A welding torch's 24 mm hose runs along a robot's upper arm, makes a spare loop, and crosses over itself at 75° on its way down to the wire feeder. This piece guides both passes, which must slide and turn freely with up to 60 N of pull.

Below it sits a fixed half guide, 24 mm long with a 30 mm bore, split on the first pass's axis, with M4 threads 25 mm to either side. Above, a matching removable half covers the second pass; its ears are 6 mm thick, and its M4 x 12 screws are also 25 mm to either side. The hose has moulded ends, so it must be laid in from the side. Spatter and dust reach it. 200 a year.

Laying the hose in from the side means that each pass needs an open half bore. I put two of them back to back in one piece: the lower closes the fixed half, and the upper waits for its cover. Undercut and crossed at 75°, the shape would be awkward to mould or mill, so it is printed in PA12 powder.

Both bores are 30 mm, which gives the hose 6 mm of play, and flare to 38 mm at their mouths so that no edge cuts it. The axes are 36 mm apart, one bore plus a 6 mm wall. A 22 mm core joins the halves.

The lower ears are 6 mm thick with 4.5 mm holes. The upper ears hold M4 inserts in 5 mm holes, 7.5 mm deep, so the screws have room beyond them. Turned by 75°, the upper half leaves the lower screws open to a key.

CAD program (CadQuery, mm):

```python
"""Upper arm hose loop eye. It shuts the upper arm's eye, and carries half an eye across its back for the loop's second pass.
The origin is on the first pass's axis, midway along its eye; z runs along that pass, and x toward the second, which counts as above in any pose of the arm."""

import cadquery as cq

CLEAR = {2.5: 2.9, 3: 3.4, 4: 4.5, 5: 5.5, 6: 6.6, 8: 9, 10: 11}
INSERT = (4, 5, 5)

EYE_BORE, EYE_WALL, EYE_L, EYE_FLARE = 30, 6, 24, 4
EYE_FOOT_L = 60
EYE_SCREWS = 50
EYE_EAR = (12, 10)
EYE_LID_EAR = 6
EYE_INSERT_HOLE = 7.5
LOOP_RISE, LOOP_TURN = EYE_BORE + EYE_WALL, 75  # the spare loop crosses itself on the upper arm's eye, and leaves it downward, toward the feeder
LOOP_CROSSING = cq.Location((LOOP_RISE, 0, 0), (1, 0, 0), LOOP_TURN)
EYE_SCREW_AT = [(side * EYE_SCREWS / 2, 0) for side in (-1, 1)]


def eye_half(ear, hole_d, hole_depth):
    """The torch hose slides and turns in both eyes, so that its spare loop serves every axis. ear: how far, and to which side, its ears reach."""
    outer, end, tip = EYE_BORE + 2 * EYE_WALL, EYE_L / 2, (EYE_SCREWS + EYE_EAR[0]) / 2
    side = 1 if ear > 0 else -1
    ears = (
        cq.Workplane("XY")
        .box(abs(ear), 2 * tip, EYE_L)
        .translate((ear / 2, 0, 0))
        .faces(">X" if ear > 0 else "<X")
        .edges("|Z")
        .fillet(2)
    )
    holes = cq.Workplane("YZ").pushPoints(EYE_SCREW_AT).circle(hole_d / 2).extrude(side * hole_depth)
    return (
        cq.Workplane("XY")
        .workplane(offset=-end)
        .moveTo(0, -outer / 2)
        .threePointArc((side * outer / 2, 0), (0, outer / 2))
        .close()
        .extrude(EYE_L)
        .union(ears)
        .cut(holes)
    )


def eye_bore():
    mouth, end = EYE_BORE + 2 * EYE_FLARE, EYE_L / 2
    half = [(EYE_BORE / 2, end - EYE_FLARE), (mouth / 2, end), (mouth / 2, EYE_FOOT_L), (0, EYE_FOOT_L)]
    return (
        cq.Workplane("XZ")
        .polyline([(r, -z) for r, z in reversed(half)] + half)
        .close()
        .revolve(360, (0, 0, 0), (0, 1, 0))
        .edges("%CIRCLE")
        .edges(cq.selectors.RadiusNthSelector(0))
        .fillet(2 * EYE_FLARE)
    )


lid = eye_half(EYE_LID_EAR, CLEAR[4], EYE_LID_EAR)
crossing = eye_half(-EYE_EAR[1], INSERT[1], EYE_INSERT_HOLE)
neck = cq.Workplane("YZ").circle((EYE_L - 2) / 2).extrude(LOOP_RISE)
room = eye_bore()

result = (
    lid
    .union(cq.Workplane(obj=crossing.val().moved(LOOP_CROSSING)))
    .union(neck)
    .cut(room)
    .cut(cq.Workplane(obj=room.val().moved(LOOP_CROSSING)))
)
```
